Needed: the receiving body of a latching solar connector, at 800,000 a year. All depths are from its mating face.
- The mate's nose is 22.5 mm long, 8.0 to 7.9 across, with flats 7.4 to 7.05 facing the latches. At its root is a 9.2 x 4.5 step with a 1.6 mm O-ring in a 7.4 groove, centred at 2.4.
- Two latch arms, 5 mm wide and 11 long. Their outer faces are 7.9 mm from the axis, their barbs reach 8.7 and hook at 7.2, undercut 20°.
- A nose turned a quarter round must stop before it is 16 mm in.
- Pin contact: 4.0 mm pin, 5.3 mm body, stopping with its shoulder at 24.3.
- Clip: 6.0 mm square, 8.5 long, front at 25.8.
- Gland: nut seat at 36.5, M14 x 1.5 thread to 46.5, seal shoulder 10.2 mm across with its front at 43.0.
- 50 N pull, release by tool only, IP65 plugged, -40 to 110 °C, 21 mm across at most.

Most of the front follows from the nose. The mouth is 9.7 mm across and 5 deep, which squeezes the O-ring 28%. The bore narrows from 8.4 to 8.1 and ends at 23, leaving 0.5 mm beyond the nose. In its last 9 mm it has flats about 7.2 apart, so a turned nose jams about 14 to 15 mm in.

Beside the bore, two channels with flared mouths take the arms. Each runs under a bridge 7.0 mm long, which pushes the arm in by 0.65 mm, and opens into a 4.8 mm window where the barb springs out. The bridge's edge is undercut 20° to match. The window rims stand 0.7 mm above the barbs, to keep fingertips off; a key reaches them.

I mould it in PC V0. The tool parts through the latch plane, so the windows open sideways without slides. One front core forms bore, mouth and channels, and a rear core the clip's pocket and the seal's recess.

The part in FreeCAD (millimetres):

```python
"""Female housing. z = 0 is the nut seat and z = 36.5 the mating face, so a depth in the brief is 36.5 - z."""

import FreeCAD as App
import Part
from FreeCAD import Vector
from math import radians, sin, tan

DRAFT, SLOT_DRAFT = 0.55, 2
TAPER = 2 * tan(radians(DRAFT))  # of a drafted diameter
LEAD_IN, ROOT_R, PLAY = 0.4, 0.3, 0.1
BODY_D, BODY_FLATS, FLANGE_T = 18.8, 12.3, 1.5
CONE_D, WAIST_D, WAIST_FROM, WAIST_TO, SLEEVE_D = 15, 10.5, 5.5, 9.5, 12
BELT_D, BELT_FROM, BELT_TO = 11.5, 6.3, 8.7
POCKET_W, POCKET_END, POCKET_R, WEB_T = 13.4, 11.5, 0.6, 1.6
THREAD_D, THREAD_PITCH, THREAD_L = 14, 1.5, 10
RECESS_D, RECESS_FLOOR, CHAMBER_MOUTH, CHAMBER_D, CHAMBER_FLOOR = 10.2, -6.5, 8.1, 7.9, -1
NOSE_BORE = 5.8
NOSE_SEAT = 5.4
HOOK = tan(radians(20))  # barb and bridge are undercut, so that a pull draws them together
FEMALE_L, MOUTH_D, MOUTH_L, BORE_D, BORE_ENTRY, BORE_L = 36.5, 9.7, 5, 8.1, 8.4, 23
KEY_FLATS, KEY_L = 7.2, 9  # the bore takes only a flatted nose, and stops a turned one before the contacts meet
BRIDGE_L, WINDOW_L, WINDOW_X, WINDOW_BEVEL = 7, 4.8, 5.5, 1.2
CHANNEL_X, CHANNEL_T, CHANNEL_W, FLARE, FLARE_L, CHEEK_Y = 5.8, 2.25, 5.3, 25, 0.9, 5.2
SLOT_X, SLOT_W, SLOT_FROM, SLOT_TO = 6.3, 1.8, 13, 22.5
NUT_D = 17.8
PIN_D = 4.0
PIN_STOP = 12.2
CLIP_W = 6
CLIP_TO = 10.7
CLIP_T = 0.2
CLIP_R = 0.8
CLIP_TIGHT = 0.06

ORIGIN, X_AXIS, Z_AXIS = Vector(0, 0, 0), Vector(1, 0, 0), Vector(0, 0, 1)


def outline(points):
    """A closed wire in XY; a point is (x, y) or (x, y, corner radius)."""
    corners = [Vector(x, y, 0) for x, y, *_ in points]
    stops = []
    for i, (_, _, *radius) in enumerate(points):
        corner = corners[i]
        if radius:
            r = radius[0]
            back = (corners[i - 1] - corner).normalize()
            ahead = (corners[(i + 1) % len(corners)] - corner).normalize()
            half = back.getAngle(ahead) / 2
            stops.append([corner + back * (r / tan(half)),
                          corner + (back + ahead).normalize() * (r / sin(half) - r),
                          corner + ahead * (r / tan(half))])
        else:
            stops.append([corner])
    edges = []
    for i, stop in enumerate(stops):
        edges.append(Part.LineSegment(stops[i - 1][-1], stop[0]).toShape())
        if len(stop) == 3:
            edges.append(Part.Arc(*stop).toShape())
    return Part.Wire(edges)


def rectangle(width, height, *radius):
    """Corner points of a centred rectangle, counterclockwise."""
    x, y = width / 2, height / 2
    return [(-x, -y, *radius), (x, -y, *radius), (x, y, *radius), (-x, y, *radius)]


def drafted(points, amount, taper):
    """Extrudes a counterclockwise outline from XY along z; it narrows with a positive taper."""
    grow = -abs(amount) * tan(radians(taper))
    end = []
    for i, (x, y, *radius) in enumerate(points):
        last, following = points[i - 1], points[(i + 1) % len(points)]
        a = Vector(x - last[0], y - last[1], 0).normalize()
        b = Vector(following[0] - x, following[1] - y, 0).normalize()
        shift = grow / (1 + a.dot(b))
        end.append((x + shift * (a.y + b.y), y - shift * (a.x + b.x), *[r + grow for r in radius]))
    top = outline(end)
    top.translate(Vector(0, 0, amount))
    return Part.makeLoft([outline(points), top], True, True)


def both_sides(half, gap=0):
    """Stands a shape up from XY onto XZ, and adds its mirror image behind that plane, with a gap between them."""
    pair = half.fuse(half.mirror(Vector(0, 0, -gap / 2), Z_AXIS)).removeSplitter()
    return pair.rotated(ORIGIN, X_AXIS, 90).translated(Vector(0, -gap / 2, 0))


def turned(points):
    """Revolves an outline about z; a point is (diameter, z) or (diameter, z, corner radius)."""
    profile = Part.Face(outline([(d / 2, z, *radius) for d, z, *radius in points]))
    return profile.rotated(ORIGIN, X_AXIS, 90).revolve(ORIGIN, Z_AXIS, 360)


def coring(width, z0, z1, draft):
    """A pocket in each flat of a housing, down to the web between them."""
    pocket = drafted(rectangle(width, z1 - z0, POCKET_R), BODY_FLATS / 2, -draft)
    pocket = pocket.makeFillet(ROOT_R, [e for e in pocket.Edges if abs(e.CenterOfMass.z) < 1e-6])
    return both_sides(pocket, WEB_T).translated(Vector(0, 0, (z0 + z1) / 2))


def housing_body(length, notch, top_y):
    """Flatted body, flange, cored waist with its raised belt, and gland thread."""
    side = [(BODY_D, FLANGE_T / 2), *notch, (BODY_D, length)]
    body = both_sides(drafted([*side, *[(-x, z) for x, z in reversed(side)]], BODY_FLATS / 2, DRAFT))
    body = body.cut(Part.makeBox(2 * BODY_D, BODY_D, length, Vector(-BODY_D, top_y, WAIST_TO)))
    flange = [(-BODY_D, 0), (BODY_D, 0), (BODY_D, FLANGE_T), (-BODY_D, FLANGE_T)]
    body = body.fuse(both_sides(drafted(flange, BODY_D, DRAFT))).removeSplitter()
    body = body.common(turned([
        (0, -1), (NUT_D - 1, -1), (BODY_D, FLANGE_T - LEAD_IN), (BODY_D, length - LEAD_IN),
        (BODY_D - 4 * LEAD_IN, length + LEAD_IN), (0, length + LEAD_IN)]))
    body = body.cut(coring(POCKET_W, FLANGE_T + PLAY, POCKET_END - PLAY, DRAFT))
    core = turned([
        (0, -THREAD_L), (THREAD_D - THREAD_PITCH, -THREAD_L), (THREAD_D, THREAD_PITCH / 2 - THREAD_L),
        (THREAD_D, FLANGE_T / 2), (CONE_D, FLANGE_T - 2 * PLAY), (WAIST_D, WAIST_FROM), (WAIST_D, BELT_FROM - PLAY),
        (BELT_D, BELT_FROM), (BELT_D, BELT_TO), (WAIST_D, BELT_TO + PLAY), (WAIST_D, WAIST_TO),
        (SLEEVE_D, POCKET_END), (0, POCKET_END)])
    return body.fuse(core).removeSplitter()


def rear_bore():
    """Seal recess, and a chamber that funnels into the clip's pocket. The pocket is longer than the clip, so that its spurs have plastic behind them."""
    bore = turned([(0, -THREAD_L), (RECESS_D + PLAY, -THREAD_L), (RECESS_D, RECESS_FLOOR, ROOT_R), (CHAMBER_MOUTH, RECESS_FLOOR),
                   (CHAMBER_D, CHAMBER_FLOOR), (0, CHAMBER_FLOOR + CHAMBER_D / 2)])
    pocket = drafted(rectangle(CLIP_W - CLIP_TIGHT, CLIP_W - CLIP_TIGHT, CLIP_R + CLIP_T), CHAMBER_FLOOR - CLIP_TO, -DRAFT)
    return bore.fuse(pocket.translated(Vector(0, 0, CLIP_TO))).removeSplitter()


bridge, floor, mouth = FEMALE_L - BRIDGE_L, FEMALE_L - BORE_L, FEMALE_L - MOUTH_L
window, guide, catch = bridge - WINDOW_L, PIN_D + 2 * PLAY, CHANNEL_X + CHANNEL_T + PLAY
notch = [(BODY_D, window - 2 * WINDOW_BEVEL), (BODY_D / 2 + WINDOW_BEVEL, window - 2 * WINDOW_BEVEL),
         (BODY_D / 2 - WINDOW_BEVEL, window), (WINDOW_X, window), (WINDOW_X, bridge), (catch, bridge),
         (BODY_D, bridge + HOOK * (BODY_D - catch))]
key_d, key_top = BORE_D + TAPER * KEY_L, floor + KEY_L
keyed_bore = turned([(0, floor), (BORE_D, floor, ROOT_R), (key_d, key_top), (0, key_top)])
keyed_bore = keyed_bore.common(drafted(rectangle(KEY_FLATS, BODY_D), BORE_L, -DRAFT).translated(Vector(0, 0, floor)))

housing = housing_body(FEMALE_L, notch, CHEEK_Y)
# the sleeve stands out of one flat as a ridge
sleeve_l = FEMALE_L - POCKET_END - PLAY
sleeve = Part.makeCylinder(SLEEVE_D / 2, sleeve_l, Vector(0, 0, POCKET_END))
sleeve = sleeve.common(Part.makeBox(MOUTH_D, BODY_D, sleeve_l, Vector(-MOUTH_D / 2, -BODY_D / 2, POCKET_END)))
housing = housing.fuse(sleeve).removeSplitter()
slots = coring(SLOT_W, SLOT_FROM, SLOT_TO, SLOT_DRAFT)
for x in (-SLOT_X, SLOT_X):
    housing = housing.cut(slots.translated(Vector(x, 0, 0)))
# latch channels with flared mouths
channel = drafted(rectangle(CHANNEL_T, CHANNEL_W, ROOT_R / 2), BRIDGE_L + 1, -DRAFT)
flare = drafted(rectangle(CHANNEL_T - LEAD_IN, CHANNEL_W, ROOT_R / 2), 2 * FLARE_L, -FLARE)
for x in (-CHANNEL_X - CHANNEL_T / 2, CHANNEL_X + CHANNEL_T / 2):
    housing = housing.cut(channel.translated(Vector(x, 0, bridge - PLAY)))
    housing = housing.cut(flare.translated(Vector(x, 0, FEMALE_L - FLARE_L)))
housing = housing.cut(rear_bore())
# the pin's seat and guide, the keyed bore, and the mouth; key and mouth have lead-ins
housing = housing.cut(turned([(0, CLIP_TO), (NOSE_BORE, CLIP_TO), (NOSE_SEAT, PIN_STOP), (guide + PLAY, PIN_STOP), (guide, floor), (0, floor)]))
housing = housing.cut(keyed_bore)
housing = housing.cut(turned([
    (0, key_top - key_d / 2), (key_d, key_top), (BORE_ENTRY, mouth), (MOUTH_D - PLAY / 2, mouth, ROOT_R),
    (MOUTH_D + PLAY / 2, FEMALE_L - 3 * LEAD_IN), (MOUTH_D + 2 * LEAD_IN, FEMALE_L), (0, FEMALE_L + 1)]))

result = housing.removeSplitter()
Part.show(result)
```
